A 22 x 8 mm servo needs a case section from z = 13 to 16.3 that parts its slow gears from its fast ones. Datum: middle of the underside, x lengthwise. The section below is 20.4 x 6.4 mm inside, with a 1.8 mm boss round each screw and a key on each long wall, 0.6 mm deep, at x = 0.16 to 0.64 and up to z = 12.9.

- Below: a 5.07 mm wheel at (-2.61, 0), top z = 13.5, recessed 2.25 mm wide down to 11.88; its 0.9 mm pin ends at 13.95 and needs steadying.
- Through: a 2.74 mm pinion at (0.88, 0), reaching down to z = 10.45, with a 6.37 mm wheel above z = 14.5. Wires pass beside it, leaving at x = 5.3 to 7.7, -y side.
- Above: pins 0.6 mm at (4.68, 0), foot 13.2, gear from 14.5; and 0.4 mm at (7.66, -1.61), foot 13.5, gear from 14.95.
- Motor at (7.25, 0.25): 2.4 mm pilot, z = 12.7 to 13.25, with a pinion 2.2 mm across rising through this section above it.
- Output shaft at (-6.9, 0): 3.32 mm, with a 1.2 mm lug reaching 2.55 mm, to stop 92 degrees either side of -x at 0.13 N m.
- Screws: 0.9 mm at (±10.1, ±3.1).

The large upper wheel sweeps over the 0.9 mm pin, so that pin has to end in a floor between them. I put the floor at z = 13.7 to 14.3. A boss hangs from it to z = 12, inside the wheel's recess, and steadies the pin close to its load.

A mould in two halves forms everything along z, in nylon. The two short pins press into blind seats, and a ring centres the motor's pilot.

The lug swings in a sector cut from the floor and meets two posts. At 0.13 N m the force is 130 / 2.1 = 62 N, spread over about 0.7 x 2.4 mm, or 37 MPa. A thicker bridge backs the posts and the pin's seat.

A half-round guard, 0.5 mm thick, keeps the wires off the pinion. Its end is bevelled to push them aside as the band goes on. A tab closes the top of the wires' exit, and a lip with crush ribs centres the band on the section below.

The model, in CadQuery:

```python
"""Upper band."""

import math
import cadquery as cq

LENGTH = 22
WIDTH = 8
CORNER_R = 0.6
LID_SEAM, BAND_SEAM = 16.3, 13
WALL = 0.8
DRAFT = 0.5
ROOM = 0.15  # round what turns; the walls are scooped out for it
LEAD_IN, FINE_LEAD_IN = 0.3, 0.12  # at the mouths of seats; the fine one where the wall has no room for more
LIP = 0.6
LIP_PLAY = 0.03
LIP_CRUSH = 0.02
BAND_LIP_Z = 12
RIB_R = 0.3
FILM = 0.1
SCREW_PITCH = (20.2, 6.2)
SCREW_CLEAR_D = 1.05
SCREW_BOSS_R = 0.9
EXIT_X = 6.5
EXIT_WIDTH = 2.4
TAB_TIP_Z = 11.5
TAB, TAB_PLAY, CHANNEL_X, CHANNEL_WALL = 0.42, 0.05, 2.2, 0.55  # the wall is thinner where the lead arches along it
DECK = (5.5, 6.4)  # middle case, under the two slow stages
BAND_FLOOR = (13.7, 14.3)  # upper band, under the three fast stages
BRIDGE_TOP = 15.2  # the floor is thicker from wall to wall over the fourth pin
BULKHEAD = 0.6
KEY_TOP = 12.9
BAY_X = (0.7, 4.9)  # the wire bay, open through the deck
OUTPUT = (-6.9, 0)
MOTOR = (7.25, 0.25)  # off centre, so that the lead passes beside it
STOP_ANGLE = 92  # either side of centre


class Stage:
    """A pair of involute spur gears. The pinion is shifted out against undercut, and every wheel but the first for a stronger root."""

    def __init__(self, module, pinion, wheel, pinion_shift, wheel_shift, wheel_z, pinion_z, root_relief=0):
        self.module = module
        self.pinion = pinion
        self.wheel = wheel
        self.pinion_shift = pinion_shift
        self.wheel_shift = wheel_shift
        self.wheel_z = wheel_z  # underside and top of the wheel
        self.pinion_z = pinion_z  # the pinion's free end
        self.root_relief = root_relief  # the pinion's roots are this much deeper

    @property
    def centres(self):
        teeth, shift = self.pinion + self.wheel, self.pinion_shift + self.wheel_shift
        wanted = involute(PRESSURE) + 2 * shift * math.tan(PRESSURE) / teeth
        working = PRESSURE
        for _ in range(8):
            working -= (involute(working) - wanted) / math.tan(working) ** 2
        return self.module * teeth / 2 * math.cos(PRESSURE) / math.cos(working)

    @property
    def pinion_radii(self):
        middle = self.pinion / 2 + self.pinion_shift
        return self.module * (middle - PINION_DEDENDUM) - self.root_relief, self.module * (middle + PINION_ADDENDUM)

    @property
    def wheel_radii(self):
        root, tip = self.pinion_radii
        reach = self.centres - TIP_CLEARANCE * self.module
        return reach - tip, reach - root - self.root_relief


def involute(angle):
    return math.tan(angle) - angle


def meeting(a, from_a, b, from_b):
    """The point at these distances from a and b, left of the line from a to b."""
    span = math.dist(a, b)
    turn = math.atan2(b[1] - a[1], b[0] - a[0]) + math.acos((from_a**2 + span**2 - from_b**2) / (2 * from_a * span))
    return a[0] + from_a * math.cos(turn), a[1] + from_a * math.sin(turn)


PRESSURE = math.radians(20)
PINION_ADDENDUM = 0.93
PINION_DEDENDUM = 1.2
TIP_CLEARANCE = 0.15
ROOT_RELIEF = 0.01  # in the four finer pinions, to clear the corners of the wheels' tips
STAGE_1 = Stage(0.11, 8, 26, 0.45, -0.1, (14.95, 15.7), 15.8, ROOT_RELIEF)
STAGE_2 = Stage(0.13, 8, 43, 0.45, 0.2, (16.05, 16.8), 16.8, ROOT_RELIEF)
STAGE_3 = Stage(0.18, 8, 33, 0.45, 0.2, (14.5, 15.7), 14.5, ROOT_RELIEF)
STAGE_4 = Stage(0.21, 10, 22, 0.6, 0.1, (10.7, 13.5), 10.45, ROOT_RELIEF)
STAGE_5 = Stage(0.25, 10, 23, 0.5, 0.25, (6.6, 10.45), 6.25)
FOURTH = (OUTPUT[0] + STAGE_5.centres, 0)
THIRD = (FOURTH[0] + STAGE_4.centres, 0)
SECOND = (THIRD[0] + STAGE_3.centres, 0)
FIRST = meeting(MOTOR, STAGE_1.centres, SECOND, STAGE_2.centres)
END_FLOAT = 0.05
GATE_RADIUS, PIP = 1.5, 0.1  # the gates leave pips on the wheels; band and lid are relieved over them
SEAT_PLAY = 0.01
PIN_PRESS = 0.025


class Pin:
    """A hardened, pointed gear pin, pressed to the bottom of a blind seat below and steadied in a seat above."""

    def __init__(self, at, d, length, foot, boss_d):
        self.at = at
        self.d = d
        self.length = length
        self.foot = foot
        self.boss_d = boss_d

    @property
    def roof(self):
        return self.foot + self.length + END_FLOAT

    @property
    def lead_in(self):
        return LEAD_IN * self.d


FIRST_PIN = Pin(FIRST, 0.4, 4, 13.5, 1.3)
SECOND_PIN = Pin(SECOND, 0.6, 4.3, 13.2, 1.6)
FOURTH_PIN = Pin(FOURTH, 0.9, 10, 3.95, 2.1)
FOURTH_SEAT_Z = 12  # the band's boss reaches down into the fourth wheel
SHAFT_D = 3.32
LUG_WIDTH = 1.2
LUG_REACH = 2.55
STOP_WIDTH, STOP_TOP = 1.2, 16.1
BOARD_T = 0.6
BOARD_Z = 2
BOARD_TOP = BOARD_Z + BOARD_T
MOTOR_LENGTH = 10
MOTOR_PILOT = (2.4, 0.55)
MOTOR_FOOT = BOARD_TOP + FILM
MOTOR_SEAT_Z = MOTOR_FOOT + MOTOR_LENGTH + 0.2  # underside of the band's ring round the pilot
GUARD_WALL = 0.5  # between the wires and the third pinion


def pull(outline, z_from, z_to, taper=0):
    """Extrudes the outline between two heights, narrowing from the first by the taper."""
    solid = cq.Workplane("XY").placeSketch(outline).extrude(abs(z_to - z_from), taper=taper)
    if z_to < z_from:
        solid = solid.mirror("XY")
    return solid.translate((0, 0, z_from))


def turned(at, *rims):
    """A solid turned about z, through these diameters and heights."""
    profile = [(0, rims[0][1]), *[(d / 2, z) for d, z in rims], (0, rims[-1][1])]
    return cq.Workplane("XZ", origin=(*at, 0)).polyline(profile).close().revolve(360, (0, 0, 0), (0, 1, 0))


def boss(at, d, z_root, z_end, taper=1):
    return turned(at, (d, z_root), (d - 2 * abs(z_end - z_root) * math.tan(math.radians(taper)), z_end))


def disc(at, radius, z_from, z_to, taper=0):
    """A cylinder or cone along z, narrowing from the first height by the taper."""
    return boss(at, 2 * radius, z_from, z_to, taper)


def seat(at, d, z_mouth, z_end, lead_in=LEAD_IN):
    """A hole, chamfered at its mouth."""
    return turned(at, (d + 2 * lead_in, z_mouth), (d, z_mouth + math.copysign(lead_in, z_end - z_mouth)), (d, z_end))


def patch(x_from, x_to, y_from=-WIDTH, y_to=WIDTH):
    """A rectangle between these limits."""
    centre = ((x_from + x_to) / 2, (y_from + y_to) / 2)
    return cq.Sketch().push([centre]).rect(abs(x_to - x_from), abs(y_to - y_from)).reset()


SCREWS = [(sx * SCREW_PITCH[0] / 2, sy * SCREW_PITCH[1] / 2) for sx in (-1, 1) for sy in (-1, 1)]
EXIT = (EXIT_X - EXIT_WIDTH / 2, EXIT_X + EXIT_WIDTH / 2)
INNER_Y = WIDTH / 2 - WALL
BULKHEAD_X = (BAY_X[0] - BULKHEAD, BAY_X[0])


def room_outline(inset=0):
    """The inside of the walls, with a screw boss in each corner."""
    return (
        cq.Sketch()
        .rect(LENGTH - 2 * (WALL + inset), WIDTH - 2 * (WALL + inset))
        .push(SCREWS)
        .circle(SCREW_BOSS_R + inset, mode="s")
        .reset()
        .clean()
        .vertices()
        .fillet(0.4 - inset)
        .reset()
    )


def lip(outline, z_root, z_end):
    """A spigot that hangs from z_root, with a lead-in at its end."""
    return pull(outline, z_root, z_end + LEAD_IN).union(pull(outline, z_end + LEAD_IN, z_end, 35))


def against_boss(screw, angle=45):
    """Where a lip's rib stands to press on the inner side of a screw boss, at this angle to the case's length."""
    reach = SCREW_BOSS_R + RIB_R - LIP_CRUSH
    steps = reach * math.cos(math.radians(angle)), reach * math.sin(math.radians(angle))
    return tuple(v - math.copysign(step, v) for v, step in zip(screw, steps))


first_boss_top, second_boss_top = STAGE_1.wheel_z[0] - END_FLOAT, STAGE_3.pinion_z - END_FLOAT
key_x = BULKHEAD_X[0] + (KEY_TOP - DECK[1]) * math.tan(math.radians(DRAFT))
pinion_way = STAGE_4.pinion_radii[1] + ROOM

band = pull(cq.Sketch().rect(LENGTH, WIDTH).vertices().fillet(CORNER_R).reset(), BAND_SEAM, LID_SEAM, DRAFT)

# Room for the fast stages
band = band.cut(pull(room_outline(), LID_SEAM, BAND_FLOOR[1], DRAFT))
for at, stage in ((FIRST, STAGE_1), (THIRD, STAGE_3)):
    band = band.cut(disc(at, stage.wheel_radii[1] + ROOM, LID_SEAM, BAND_FLOOR[1], DRAFT))

# A lip round the slow stages, and the recess for the fourth wheel, the motor's head and the arches of the lead
lip_x = key_x - 2 * LIP_PLAY
spigot = (
    room_outline(LIP_PLAY)
    .push([((lip_x + LENGTH) / 2, 0)])
    .rect(LENGTH - lip_x, 2 * WIDTH, mode="s")
    .reset()
)
recess_z = (BAND_LIP_Z, BAND_FLOOR[0])
recess_y = INNER_Y - LIP - LIP_PLAY
band = (
    band.union(lip(spigot, BAND_SEAM, BAND_LIP_Z))
    .cut(pull(room_outline(), *recess_z).intersect(pull(patch(BULKHEAD_X[1], LENGTH), *recess_z)))
    .cut(pull(patch(OUTPUT[0], CHANNEL_X, -recess_y, recess_y), *recess_z))
    .cut(disc(OUTPUT, LUG_REACH + ROOM, *recess_z))
    .cut(disc(FOURTH, STAGE_4.wheel_radii[1] + ROOM, *recess_z))
    .cut(pull(patch(CHANNEL_X, EXIT[1], CHANNEL_WALL - WIDTH / 2, 0), *recess_z))
)

# Four ribs centre it between the screw bosses and the keys of the middle case
inset = RIB_R - LIP_CRUSH
for at in [against_boss(screw) for screw in SCREWS[:2]] + [(key_x - inset, side * (INNER_Y - inset)) for side in (-1, 1)]:
    band = band.union(boss(at, 2 * RIB_R, BAND_SEAM, BAND_LIP_Z + LEAD_IN, 2))

# A bridge between the output's shaft and the third wheel backs the fourth pin's seat and the stops
wall_y = INNER_Y + LIP_PLAY
bridge = pull(
    patch(OUTPUT[0], FOURTH[0] + FOURTH_PIN.boss_d / 2, -wall_y, wall_y), BAND_FLOOR[1], BRIDGE_TOP
).cut(disc(THIRD, STAGE_3.wheel_radii[1] + ROOM + END_FLOAT, BAND_FLOOR[1], BRIDGE_TOP))
band = band.union(bridge)

# The output's lug swings in a sector of the floor, between two posts
ends = [(side, cq.Location((*OUTPUT, 0), (0, 0, 1), 180 - side * STOP_ANGLE)) for side in (-1, 1)]
between_walls = pull(patch(-LENGTH / 2, LENGTH / 2, -wall_y, wall_y), BAND_FLOOR[1], STOP_TOP)
for side, end in ends:
    post = patch(SHAFT_D / 2 + ROOM, WIDTH, -side * LUG_WIDTH / 2, -side * (LUG_WIDTH / 2 + STOP_WIDTH)).moved(end)
    band = band.union(pull(post, BAND_FLOOR[1], STOP_TOP).intersect(between_walls))
for side, end in ends:
    sweep = patch(-LUG_WIDTH, WIDTH, -side * LUG_WIDTH / 2, side * WIDTH).moved(end)
    band = band.cut(
        disc(OUTPUT, LUG_REACH + ROOM, BAND_FLOOR[0], BRIDGE_TOP).intersect(pull(sweep, BAND_FLOOR[0], BRIDGE_TOP))
    )

# The tab closes the top of the lead's slot
tab = patch(EXIT[0] + TAB_PLAY, EXIT[1] - TAB_PLAY, -WIDTH / 2, TAB - WIDTH / 2)
band = band.union(pull(tab, BAND_SEAM, TAB_TIP_Z, DRAFT))

# A guard keeps the lead off the third pinion's teeth; its bevelled end pushes the wires aside as the band goes on
guard_z = (BAND_FLOOR[0], STAGE_4.pinion_z)
guard = (
    disc(THIRD, pinion_way + GUARD_WALL, *guard_z, DRAFT)
    .faces("<Z")
    .edges()
    .chamfer(GUARD_WALL / 2)
    .cut(disc(THIRD, pinion_way, *guard_z, -DRAFT))
    .intersect(pull(patch(BULKHEAD_X[1], LENGTH), *guard_z, DRAFT))
)
band = band.union(guard)

# Seats for three pins and the motor's pilot; ways for the output shaft and the third pinion
band = (
    band.cut(disc(FOURTH, GATE_RADIUS + LEAD_IN, BAND_FLOOR[0], BAND_FLOOR[0] + PIP))
    .union(boss(FOURTH, FOURTH_PIN.boss_d, BAND_FLOOR[0] + PIP, FOURTH_SEAT_Z))
    .union(boss(MOTOR, MOTOR_PILOT[0] + 2 * WALL, BAND_FLOOR[0], MOTOR_SEAT_Z))
)
for pin, mouth in ((FIRST_PIN, first_boss_top), (SECOND_PIN, second_boss_top)):
    band = (
        band.union(boss(pin.at, min(pin.boss_d, 2 * STAGE_3.pinion_radii[0]), BAND_FLOOR[1], mouth))
        .union(boss(pin.at, pin.boss_d, BAND_FLOOR[0], pin.foot - 0.3))
        .cut(seat(pin.at, pin.d - PIN_PRESS, mouth, pin.foot, pin.lead_in))
    )
band = (
    band.cut(seat(FOURTH, FOURTH_PIN.d + SEAT_PLAY, FOURTH_SEAT_Z, FOURTH_PIN.roof))
    .cut(seat(MOTOR, MOTOR_PILOT[0] + SEAT_PLAY, MOTOR_SEAT_Z, first_boss_top, ROOM))
    .cut(seat(OUTPUT, SHAFT_D + 2 * ROOM, BAND_FLOOR[0], STOP_TOP))
    .cut(seat(THIRD, 2 * pinion_way, *reversed(BAND_FLOOR), FINE_LEAD_IN))
)
for screw in SCREWS:
    band = band.cut(seat(screw, SCREW_CLEAR_D, LID_SEAM, BAND_SEAM, FINE_LEAD_IN))

result = band
```
